- Keeps the two cheeks of a robot's lower leg at a fixed distance, just below the knee.
- Datum: inner face of one cheek. The other cheek's inner face is parallel, 53 mm away.
- Each cheek is 1.9 mm thick and has a 2.4 mm hole on the common axis. An M2 × 6 screw comes through each from outside.
- A crease in the cheek begins 4.8 mm from the hole's centre, and the ends must sit on the flat above it.
- Load: the clamping of the screws, and at most 60 N along the axis. That is a 16 N sideways push at the foot, 137 mm below the knee, if one cheek took it all and pivoted at the knee, 37 mm above the post.
- 3,000 a year, in dry rooms.

The length matters most: it sets the width of the fork. A round bar faced at both ends holds 53 mm well, so the post is turned from drawn rod. C360 brass cuts freely and takes small threads cleanly, and it needs no coating indoors.

A diameter of 4 mm leaves 1 mm of wall round an M2 thread. The ends stay well inside the 4.8 mm of flat. The 60 N load is only about 6 MPa on the hollow section.

Each screw reaches 6 - 1.9 = 4.1 mm into the post, two diameters. The thread is 5.5 mm deep and the core hole 7 mm, so the screw can't bottom before it clamps and the tap has room for chips. A 0.3 mm chamfer keeps burrs off the seating faces.

The model, in OpenSCAD:

```openscad
// Shin post.

$fn = 96;

FORK = 26.5;  // half the distance between the cheeks' inner faces
POST_D = 4;
POST_CHAMFER = 0.3;
// M2
POST_TAP = 5.5;
POST_CORE = 1.6;
POST_DRILL = 7;

eps = 0.01;

module chamfered_rod(d, h, c) {
    rotate_extrude()
        polygon([
            [0, 0], [d / 2 - c, 0], [d / 2, c],
            [d / 2, h - c], [d / 2 - c, h], [0, h]
        ]);
}

// Threaded hole, from its mouth at the origin up along z
module tapped_hole() {
    translate([0, 0, -eps]) {
        cylinder(r = 1, h = POST_TAP + eps);
        cylinder(d = POST_CORE, h = POST_DRILL + eps);
    }
}

module post() {
    difference() {
        chamfered_rod(POST_D, 2 * FORK, POST_CHAMFER);
        tapped_hole();
        translate([0, 0, 2 * FORK])
            mirror([0, 0, 1])
                tapped_hole();
    }
}

post();
```
